On a small indoor robot, a 3 mm formed ABS band stands round a flat deck and carries a dome, and this part ties the three together at six places. With heights from the deck's top, the band's inner radius is 167.2 mm at 0 and 163.4 at 36; above a shoulder it steps in to a neck, 157.8 at height 52, and ends at 60.7. The deck has an M4 thread on radius 149, and the dome has a flat tab at radius 155 with an M3 thread at height 52, whose screw comes in from outside through the band. If the robot is lifted by its dome, one place takes 80 N upward; 600 are used in a year.

The part has to fill the gap between a curved, stepped wall and a flat tab, and also reach the deck. Sintered PA12 takes that shape in one piece without a tool. It is bonded into the band, and its back follows wall, shoulder and neck.

It is 14 mm wide. The foot is 4 mm thick with a 4.5 mm hole for the deck screw. The upright is about 7 mm thick at its base and steps inward above, where its face is flat at radius 155. The dome's tab bears on that face, and the M3 screw clamps band, bracket and tab together through a 3.4 mm hole, so the thin neck isn't pulled out of shape.

Lifted by the dome, 80 N acts 8 mm outside the deck screw. At the hole, where 9.5 mm of width remains, that is about 25 MPa, roughly half of what PA12 bears. A chamfer thickens the corner between foot and upright.

The part in build123d (millimetres):

```python
"""Band bracket. Bonded inside the band: its foot is screwed to the deck, and its top backs a dome's tab; drawn at the front. z = 0 is the floor, 144 below the deck's top."""

from build123d import *

WALL = 3
SKIRT_R = 175
WAIST_R, WAIST_Z = 170.5, 141
SHOULDER_R = 166
SHOULDER_Z = 184
NECK_ROOT, NECK_R = 162.5, 159.5
DOME_Z = 205
DOME_SCREW_Z = 196
DOME_PAD_R = 155
DECK_Z, DECK_T = WAIST_Z, 3
DECK_TOP = DECK_Z + DECK_T
BAND_LUG_R = 149
BAND_LUG_T = 4
CLEAR = {2: 2.4, 3: 3.4, 4: 4.5, 5: 5.5}
ORIGIN = [(0, 0)]
SIDE = Plane.XZ  # sketch in x and z; its own z runs toward -y
AHEAD = Plane.YZ  # sketch in y and z; its own z runs toward +x


def rod(d, z0, z1, at=ORIGIN, plane=Plane.XY, mode=Mode.ADD):
    with Locations(*[plane.location * Location((x, y, min(z0, z1))) for x, y in at]):
        Cylinder(d / 2, abs(z1 - z0), align=(Align.CENTER, Align.CENTER, Align.MIN), mode=mode)


def hole(d, z0, z1, at=ORIGIN, plane=Plane.XY):
    rod(d, z0, z1, at, plane, Mode.SUBTRACT)


def turned(profile, mode=Mode.ADD):
    """Revolves the closed (r, z) profile about z."""
    with BuildSketch(Plane.XZ) as section:
        Polygon(*profile, align=None)
    revolve(section.sketch, Axis.Z, mode=mode)


def band_r(z):
    return WAIST_R + (SHOULDER_R - WAIST_R) * (z - WAIST_Z) / (SHOULDER_Z - WAIST_Z)


def neck_r(z):
    return NECK_R + (NECK_R - NECK_ROOT) * (z - DOME_Z) / (DOME_Z - SHOULDER_Z)


foot, top = DECK_TOP + BAND_LUG_T, DOME_Z - 1
with BuildPart() as bracket:
    with BuildSketch(SIDE):
        Polygon((BAND_LUG_R - 7, DECK_TOP), (SKIRT_R, DECK_TOP), (SKIRT_R, top), (DOME_PAD_R, top), (DOME_PAD_R, SHOULDER_Z - 10), (DOME_PAD_R + 5, SHOULDER_Z - 16), (DOME_PAD_R + 5, foot + 3),
                (DOME_PAD_R + 2, foot), (BAND_LUG_R - 7, foot), align=None)
    extrude(amount=7, both=True)
    shoulder = SHOULDER_Z - WALL
    turned([(0, DECK_TOP), *[(band_r(z) - WALL, z) for z in (DECK_TOP, shoulder - 1)], (band_r(shoulder) - WALL - 1, shoulder), *[(neck_r(z) - WALL, z) for z in (shoulder, top)], (0, top)], Mode.INTERSECT)
    hole(CLEAR[4], DECK_TOP, foot, [(BAND_LUG_R, 0)])
    hole(CLEAR[3], DOME_PAD_R - 1, SKIRT_R, [(0, DOME_SCREW_Z)], AHEAD)

result = bracket.part
```
